This plate ties a hobby servo, a free-turning jaw pivot and a wrist bracket together in a small claw gripper; 10,000 are needed a year, for indoor use. Taking the midpoint between the two jaw axes as datum, with x toward the wrist, the servo shaft is at (0, -14) with a 10.3 mm boss rising into the plate, the M3 pivot screw is at (0, 14), four M3 standoffs stand below at x = ±5, y = -28.7 and 20.3, and the bracket's M3 screws are at (19.8, ±19.5), its bend starting at x = 23.56. The geared jaws tolerate 0.3 mm of error in axis distance and push the axes apart or sideways with up to 84 N, the pivot must stand by itself during assembly, and screw heads on top may rise 3 mm at most.

The axis distance rules this part. I stamp it from 1.52 mm 6061-T6 and pierce the four standoff holes and the pivot hole in one stroke, so their spacing comes from the tool.

The standoff holes are 3.2 mm with a shallow 3.8 mm countersink. A flat-head screw centres itself there and stands about 1.25 mm proud, within the 3 mm allowed. The pivot hole is tapped M3. Three turns of thread centre the screw and hold it upright until its nut goes on.

An 18 mm opening leaves nearly 4 mm round the servo's boss. The rear edge ends at x = 23.4, just short of the bracket's bend, so the ears lie flat. Between the bracket screws the edge is notched 25 mm wide, since nothing there needs support. The corners are rounded by 1.5 to 4 mm for the die and for hands. Three further 3.2 mm holes are spare.

The part in CadQuery (millimetres):

```python
"""Base plate."""

import cadquery as cq

SHEET = 1.52  # the stock gauge nearest to 1.5
SCREW_HOLE = 3.2
COUNTERSINK = 3.8  # a shallow cone, on which a flat head centres and stands proud
M3 = 3
AXIS_SPACING = 28
DRIVE_Y, IDLER_Y = -AXIS_SPACING / 2, AXIS_SPACING / 2
SERVO_MIDDLE = 9.8
TAB_PATTERN = (10, 49)
BASE_FRONT, BASE_NOSE = -17.5, 8
BASE_REAR, BASE_NOTCH_X, BASE_NOTCH_W = 23.4, 15.6, 25
BASE_SERVO_SIDE = [(-7, -31.7, 3.2), (9.8, -31.7, 4), (19.5, -26.6, 2), (BASE_REAR, -26.6, 1.5)]
BASE_IDLER_SIDE = [(BASE_REAR, 24.4, 1.5), (17, 24.4, 2), (8.6, 28.4, 4), (-8.4, 28.4, 3.2)]
BASE_SPARE_HOLES = [(-14.6, -4.5), (-14.6, 4.5), (11.8, -27.2)]
SHAFT_OPENING = 18  # clears the servo's boss and the horn's hub
SERVO_HOLES = [(i * TAB_PATTERN[0] / 2, DRIVE_Y + SERVO_MIDDLE + j * TAB_PATTERN[1] / 2) for j in (-1, 1) for i in (-1, 1)]
BRACKET_HOLES = [(19.8, -19.5), (19.8, 19.5)]


def rounded_plate(corners, thickness):
    """A plate through corners (x, y, radius)."""
    plate = cq.Workplane("XY").polyline([c[:2] for c in corners]).close().extrude(thickness)
    for x, y, radius in corners:
        plate = plate.edges(cq.selectors.NearestToPointSelector((x, y, thickness / 2))).fillet(radius)
    return plate


half = BASE_NOTCH_W / 2
notch = [(BASE_REAR, -half, 1.5), (BASE_NOTCH_X, -half, 2), (BASE_NOTCH_X, half, 2), (BASE_REAR, half, 1.5)]
nose = [(BASE_FRONT, BASE_NOSE, 4), (BASE_FRONT, -BASE_NOSE, 4)]
base = (
    rounded_plate(BASE_SERVO_SIDE + notch + BASE_IDLER_SIDE + nose, SHEET)
    .faces(">Z")
    .workplane(origin=(0, 0, SHEET))
    # Mates with a standard-size servo: tab holes 49 x 10
    .pushPoints(SERVO_HOLES)
    .cskHole(SCREW_HOLE, COUNTERSINK, 90)
    .pushPoints([(0, DRIVE_Y)])
    .hole(SHAFT_OPENING)
    # Tapped, so that the pivot screw is centred and stands fast before its washers and nut go on
    .pushPoints([(0, IDLER_Y)])
    .hole(M3)
    .pushPoints(BRACKET_HOLES + BASE_SPARE_HOLES)
    .hole(SCREW_HOLE)
)

result = base
```
